The strings of a guitar bend over this piece, which sets their height and passes their vibration down to a pickup. Heights are from the top's face. The bridge has a slot 73.05 x 3.25 mm with round ends and its floor at 2.5 mm; a pickup strip 1 mm thick lies on the floor. The bridge's crown is 8.5 mm high at the middle. The strings cross 10.8 mm apart, the outer ones 27 mm from the centre, and should bear at 12.3 mm on the bass side and 10.9 on the treble, following a fingerboard of 406.4 mm radius. Together they press down with 430 N and push toward the neck with about 140 N. It must lift out for adjustment. Production is 3,000 a year.

It must be hard, so that steel strings do not saw into it, and must press evenly on the pickup. Compression-moulded melamine does both, and at this number a mould pays for the curved crown that would otherwise be filed by hand.

The body is 73 x 3.2 mm, 0.05 mm under the slot: close enough not to lean under the forward push, loose enough to lift out. Moulding alone does not hold that fit, so the saddle is moulded 0.2 mm over in length and thickness and lapped to its own slot at set-up; the model shows it finished. The bottom is flat and sits on the pickup at 3.5 mm; the crest at the middle is at 12.5.

The crown has the fingerboard's 406.4 mm radius, tilted 1.4° so that the bass side stands higher. Across its thickness it is rounded, so each string breaks over a smooth crest. The top corners are rounded to 5 mm for the player's palm.

The model, in CadQuery:

```python
"""Saddle."""

import cadquery as cq

BOARD_R = 406.4
SADDLE_L = 73
SADDLE_T = 3.2
SADDLE_TOP = 12.5
SADDLE_TILT = 1.4
SADDLE_FLOOR = 2.5
PICKUP_T = 1

floor = SADDLE_FLOOR + PICKUP_T
centre = SADDLE_TOP - BOARD_R

crown = (
    cq.Workplane("YZ")
    .slot2D(2 * SADDLE_TOP, SADDLE_T + 0.4, 90)
    .revolve(14, (0, centre, 0), (1, centre, 0))
    .rotate((0, 0, centre), (0, 1, centre), -7)
    .rotate((0, 0, 0), (0, 1, 0), -SADDLE_TILT)
)

# its ends are rounded over
ends = (
    cq.Workplane("XZ")
    .rect(SADDLE_L + 0.2, 2 * SADDLE_TOP + 0.2)
    .extrude(SADDLE_T, both=True)
    .edges("|Y")
    .fillet(5)
    .rotate((0, 0, 0), (0, 1, 0), -SADDLE_TILT)
)

saddle = (
    cq.Workplane("XY", origin=(0, 0, floor))
    .slot2D(SADDLE_L, SADDLE_T)
    .extrude(SADDLE_TOP)
    .intersect(crown)
    .intersect(ends)
)

result = saddle
```
